- Lower shell of a clip-on module that carries a swinging hook under a drone.
- Datum: x = 0 mid-plane; y plus to the tail; z = 0 floor. All in mm.
- A lid closes it at z 19.8, held by two 1.6 x 6 screws at (±9.6, -2.5). Their heads bear at z 19.3 in cups of the lid, 5.4 wide, which stand on the shell at z 18.2.
- Two ribs under the lid, 1.3 thick, from x ±4.1 to ±5.9, reach down to z 13.7 and keep the hook's pin in place.
- Hook: boss 5.4 wide on a steel pin, 1.5 x 12, across y 6.5, z 12.8. It swings 92 degrees rearward. Forward, its root, whose face is 2.3 ahead of the pin's axis, must be stopped at about 2 degrees.
- The hook may pull down with 5 N.
- The lid's latch: an arm 5.2 wide from y 1.3 rearward, its underside at z 19.2. From y 13.3 it has shoulders 9.2 wide, their underside at z 19.8, and at y 16.3 a tab as wide. A finger pulls it down, by 1.2 at most.
- Pickup magnet, 10 x 3, at y -3.4, close to the underside.
- Board, 15 x 7 x 0.8, at y -18, its top at z 19.8, pressed down by spring pins.
- 10,000 a year.

Everything goes in from above before the lid closes, so the shell is an open PC-ABS moulding, 1.1 mm thick, from z 10 to the rim. Its lower slopes thicken downward, to 2 mm at the foot of the front one.

The pin drops into two cradles that are open at the top. The hook's pull presses it onto their floors and not against the lid.

The hook's slot is 5.8 mm wide, 0.2 mm clear of the boss on each side. Its front wall stands at y 4.1, 0.1 mm ahead of the hook's root, and reaches 2.8 mm below the pivot; 0.1/2.8 makes the 2 degree stop.

The load hangs 9 mm behind the screws and pries the shell about its front edge at y -28. Together they carry 5 x 34.5/25.5 = 6.8 N, or 3.4 N each, in 3.6 mm posts.

The magnet's seat leaves 1.1 mm of plastic below it. A closed ring round the magnet would leave a slit before the slot's front wall, 3 mm deep, 0.17 mm wide at its top and 0.07 mm at its floor, too thin for the mould's steel. Filled, it would be a lump at least 2.3 mm thick, which sinks. So the ring is open toward the slot: its gap of 7.9 mm is too narrow for the 10 mm magnet to slip out, and its ends stand 1.5 mm clear of the wall. Ledges carry the board against the spring pins. On both sides of the slot's rear end, a shelf 1.2 mm below the rim stops the latch.

CAD program (CadQuery, mm):

```python
"""Module housing."""

import math
import cadquery as cq

DRAFT, SHUT_DRAFT = 1, 3  # the second for edges past which the mould's halves slide shut
WALL, COVE = 1.2, 0.5
KEEL = 21  # underside of the belly
PILOT = 1.3
BOSS = 3.6
PIVOT_Y, PIVOT_Z, PIN_D, PIN_L = 6.5, 12.8, 1.5, 12
MODULE_TOP, MODULE_STEP, MODULE_FACE, MODULE_WALL = KEEL - WALL, 15.5, 10, 1.1
MODULE_PLAN = [(2.5, -28), (11, -20.8), (15, -20.8), (16.5, -18), (16.5, 14), (13.5, 14), (10.5, 17.5)]
HUMP = [((15.9, -17.5, 10.5), MODULE_STEP), ((12.3, -10, 8.5), MODULE_FACE)]  # half width, front, rear, at two heights
BAND_Y = (-6, -0.5)
SLOT_HALF, SLOT_FRONT = 2.9, 4.1
LATCH_TAB = 16.3
LATCH_HALF = 4.6
LATCH_ROOT = 1.3
LATCH_WIDE = 13.3
LATCH_STROKE = 1.2
LATCH_T = 1.8  # it lets go at about 3.5 N
MODULE_SCREW, MODULE_SEAT = (9.6, -2.5), 18.2
MAGNET_Y, MAGNET_D, MAGNET_H = -3.4, 10, 3
CONTACT_Y = -17
ID_BOARD, ID_BOARD_Y = (15, 7, 0.8), CONTACT_Y - 1


def both(spots):
    """Each spot and its mirror image in x."""
    return [(side * x, y) for x, y in spots for side in (1, -1)]


def whole(half):
    """The closed outline of which half is the +x side."""
    return [*half, *[(-x, y) for x, y in reversed(half)]]


def shrunk(points, by):
    """A closed counterclockwise outline, moved inward by a wall."""
    corners = [cq.Vector(*p) for p in points]
    ways = [(b - a).normalized() for a, b in zip(corners, corners[1:] + corners[:1])]
    normals = [cq.Vector(-w.y, w.x) for w in ways]
    moved = [p + (m + n) * (by / (1 + m.dot(n))) for p, m, n in zip(corners, normals[-1:] + normals, normals)]
    return [(p.x, p.y) for p in moved]


def stack(rows):
    """A solid with flat sides through rows of (outline, height)."""
    rings = [[cq.Vector(x, y, z) for x, y in points] for points, z in rows]
    sides = [[a[k - 1], a[k], b[k], b[k - 1]] for a, b in zip(rings, rings[1:]) for k in range(len(a))]
    faces = [cq.Face.makeFromWires(cq.Wire.makePolygon(corners, close=True)) for corners in (rings[0], *sides, rings[-1])]
    return cq.Workplane(obj=cq.Solid.makeSolid(cq.Shell.makeShell(faces)))


def prism(points, z0, z1, draft=DRAFT):
    """An outline at z0, drawn to z1 with draft."""
    return stack([(points, z0), (shrunk(points, abs(z1 - z0) * math.tan(math.radians(draft))), z1)])


def pad(x0, x1, y0, y1, z0, z1, draft=DRAFT):
    """A rectangle at z0, drawn to z1 with draft."""
    return prism([(x0, y0), (x1, y0), (x1, y1), (x0, y1)], z0, z1, draft)


def post(spots, d, z0, z1, draft=DRAFT):
    """Round posts or cores of diameter d at z1, growing with draft toward their root at z0."""
    high = abs(z1 - z0)
    root = d / 2 + high * math.tan(math.radians(draft))
    cone = cq.Solid.makeCone(root, d / 2, high, cq.Vector(0, 0, z0), cq.Vector(0, 0, z1 - z0))
    return cq.Workplane("XY").pushPoints(spots).eachpoint(lambda loc: cone.moved(loc))


def pilot(spots, z0, z1):
    """Pilot holes for the body screws, with a lead-in at z0."""
    r, way = PILOT / 2, math.copysign(1, z1 - z0)
    pin = (
        cq.Workplane("XZ")
        .polyline([(0, z0), (r + 0.2, z0), (r, z0 + 0.3 * way), (r, z1), (0, z1)])
        .close()
        .revolve(360, (0, 0), (0, 1))
        .val()
    )
    return cq.Workplane("XY").pushPoints(spots).eachpoint(lambda loc: pin.moved(loc))


def hump(by):
    (low, z0), (high, z1) = HUMP
    return [(whole([(w - by * 1.2, front + by * 1.7), (w - by * 1.2, rear - by)]), z + by * (z == z1)) for (w, front, rear), z in ((low, z0), (high, z1))]


def make_module_body():
    band = [(whole([(w + 0.5 - 0.2 * (z == MODULE_STEP), y) for y in BAND_Y]), z) for (w, _, _), z in HUMP]
    return (
        prism(whole(MODULE_PLAN), MODULE_TOP, MODULE_STEP, SHUT_DRAFT)
        .union(stack(hump(0)))
        .union(stack(band))
    )


def make_module_housing():
    plan, wall = whole(MODULE_PLAN), MODULE_WALL
    module_body = make_module_body()

    board_rests = pad(
        ID_BOARD[0] / 2 - 1.2, ID_BOARD[0] / 2 + 1.2, ID_BOARD_Y - 2.5, ID_BOARD_Y + ID_BOARD[1] / 2 + 1.2, MODULE_FACE, MODULE_TOP
    ).mirror("YZ", union=True)
    inside = (
        post([(0, MAGNET_Y)], MAGNET_D + 2.2, MODULE_FACE, MODULE_FACE + wall + MAGNET_H)
        .cut(pad(1 - MAGNET_D / 2, MAGNET_D / 2 - 1, MAGNET_Y, SLOT_FRONT, MODULE_STEP, MODULE_FACE - 1))  # opens the magnet's ring toward the slot, whose wall would leave a slit too thin for the mould's steel
        .union(pad(-SLOT_HALF - wall - 0.2, SLOT_HALF + wall + 0.2, SLOT_FRONT - wall - 0.2, 20, MODULE_FACE, MODULE_TOP))
        .union(pad(-LATCH_HALF - 1.6, LATCH_HALF + 1.6, LATCH_TAB - 2.4, 20, MODULE_STEP, MODULE_TOP))
        .union(pad(-PIN_L / 2 - 1.3, PIN_L / 2 + 1.3, PIVOT_Y - 1.9, PIVOT_Y + 3, MODULE_FACE, PIVOT_Z + 1.8))  # pin cradles
        .union(post(both([MODULE_SCREW]), BOSS, MODULE_FACE, MODULE_SEAT))
        .union(board_rests)
        .union(pad(-0.6, 0.6, -28, ID_BOARD_Y - ID_BOARD[1] / 2 + 0.8, MODULE_STEP, MODULE_TOP))
        .intersect(module_body)
    )

    upper = prism(shrunk(plan, wall), MODULE_TOP, MODULE_STEP + wall, SHUT_DRAFT).faces("<Z").edges().fillet(COVE)
    lower = (
        stack(hump(wall))
        .edges("not >Z")
        .fillet(COVE)
        .faces(">Z")
        .wires()
        .toPending()
        .extrude(wall + 0.1)
    )

    w, l = ID_BOARD[0] / 2 + 0.15, ID_BOARD[1] / 2 + 0.15
    return (
        module_body.cut(upper)
        .cut(lower)
        .union(inside)
        # the slot for the hook's root, widened at its end for the latch tab
        .cut(pad(-SLOT_HALF, SLOT_HALF, SLOT_FRONT, 25, MODULE_FACE, MODULE_TOP + 1, -0.5))
        .cut(pad(-LATCH_HALF - 0.3, LATCH_HALF + 0.3, LATCH_TAB - 1, 25, MODULE_STEP - 1, MODULE_TOP + 1, -0.5))
        .cut(pad(-LATCH_HALF - 0.3, LATCH_HALF + 0.3, LATCH_WIDE - 0.3, LATCH_TAB, MODULE_TOP - LATCH_STROKE, MODULE_TOP + 1, -0.5))  # the latch's stop
        .cut(pad(-SLOT_HALF, SLOT_HALF, LATCH_ROOT, SLOT_FRONT + 1, KEEL - LATCH_T - 0.3, MODULE_TOP + 1, -0.5))  # room for the latch to bend
        .cut(pad(-PIN_L / 2 - 0.2, PIN_L / 2 + 0.2, PIVOT_Y - PIN_D / 2 - 0.05, PIVOT_Y + PIN_D / 2 + 0.05, PIVOT_Z - PIN_D / 2, MODULE_TOP + 1, -0.5))
        .cut(post([(0, MAGNET_Y)], MAGNET_D + 0.2, MODULE_STEP, MODULE_FACE + wall, 0.5))
        .cut(pad(-w, w, ID_BOARD_Y - l, ID_BOARD_Y + l, MODULE_TOP - ID_BOARD[2], MODULE_TOP + 1, 0))
        .cut(pilot(both([MODULE_SCREW]), MODULE_SEAT, MODULE_FACE + 2))
    )


result = make_module_housing()
```
